Please design the seat for the motor in the tail of a foam drone. The motor drives a pusher propeller and has to come off for repair.

Datum: the motor's axis, at the front face of its aluminium plate.
- The plate is screwed on from behind, through two 3.3 mm holes 13.5 mm to each side and 12 mm below the axis, with 2.9 x 13 mm screws for plastics. It is 2 mm thick.
- On the plate's front, motor screw heads reach out to 12.4 mm from the axis. Cooling air passes through holes that lie within 12 mm of it.
- The body's two foam shells are glued together 7 mm below the axis. At the seat, the air passage through them reaches 16 mm to each side of the axis above that joint, and 19 mm below it.
- Room: 27 mm to each side, 12 mm up, 24 mm down, 25 mm forward.

Loads: 6 N of thrust, forward, and 0.1 N m of torque. The foam is soft; keep it under 0.1 MPa. One per aircraft, 1,500 a year.

Screws need solid plastic and foam needs area, and one moulding in glass-filled nylon offers both. It is a frame 50 mm wide, 20 mm high and 2 mm thick, set in a slot across both shells and glued to them.

A 26 mm window clears the motor's screw heads by 0.6 mm and lets the cooling air through. It breaks out of the frame's top edge; below it a 3 mm strip ties the two sides together.

Thrust presses the frame forward on about 240 mm² of foam beside the air passage: 0.025 MPa. Two fins at the ends, 20 mm long and 1.6 mm thick, run forward into the foam. They add glued area, and at 24 mm from the axis each needs only 2 N to hold the torque.

Ahead of the plate's holes stand bosses, 7 mm across. With the frame they give 12 mm of depth, for the 11 mm of screw that passes the plate.

CAD program (FreeCAD, mm):

```python
"""Motor mount. The origin is the brief's datum; x runs across, y down and z aft."""

import math

import FreeCAD as App
import Part
from FreeCAD import Vector

LUG_AT = (13.5, 12)
MOUNT_T, MOUNT_WINDOW, MOUNT_SIZE, MOUNT_DROP, FIN_LENGTH, FIN_T = 2, 26, (50, 20), 6, 20, 1.6
MOUNT_BOSS = 7
MOUNT_BOSS_LENGTH = 12
MOUNT_PILOT = (2.5, 2.25)
TAPER = math.tan(math.radians(0.75))


def post(x, y, z0, z1, d0, d1):
    """A round from z0 to z1, tapering from d0 to d1."""
    return Part.makeCone(d0 / 2, d1 / 2, abs(z1 - z0), Vector(x, y, z0), Vector(0, 0, 1 if z1 > z0 else -1))


def lugs():
    return [(side * LUG_AT[0], LUG_AT[1]) for side in (1, -1)]


def mount_pilots():
    return [post(x, y, 0, -MOUNT_BOSS_LENGTH, *MOUNT_PILOT) for x, y in lugs()]


def rectangle(x, y, z, width, height):
    """A rectangular wire centred on x, y."""
    x0, x1 = x - width / 2, x + width / 2
    y0, y1 = y - height / 2, y + height / 2
    return Part.makePolygon([Vector(x0, y0, z), Vector(x1, y0, z), Vector(x1, y1, z), Vector(x0, y1, z), Vector(x0, y0, z)])


def fin(x):
    inset = 2 * FIN_LENGTH * TAPER
    root = rectangle(x, MOUNT_DROP, -MOUNT_T, FIN_T, high)
    tip = rectangle(x, MOUNT_DROP, -MOUNT_T - FIN_LENGTH, FIN_T - inset, high - inset)
    return Part.makeLoft([root, tip], True, True)


wide, high = MOUNT_SIZE
plate = Part.makeBox(wide, high, MOUNT_T, Vector(-wide / 2, MOUNT_DROP - high / 2, -MOUNT_T))
plate = plate.cut(Part.makeCylinder(MOUNT_WINDOW / 2, MOUNT_T + 2, Vector(0, 0, -MOUNT_T - 1)))

fins = [fin(side * (wide - FIN_T) / 2) for side in (1, -1)]

boss_tip = MOUNT_BOSS - 2 * (MOUNT_BOSS_LENGTH - MOUNT_T) * TAPER
bosses = [post(x, y, -MOUNT_T, -MOUNT_BOSS_LENGTH, MOUNT_BOSS, boss_tip) for x, y in lugs()]

part = plate.multiFuse(fins + bosses).removeSplitter()
for pilot in mount_pilots():
    part = part.cut(pilot)

result = part
Part.show(result)
```
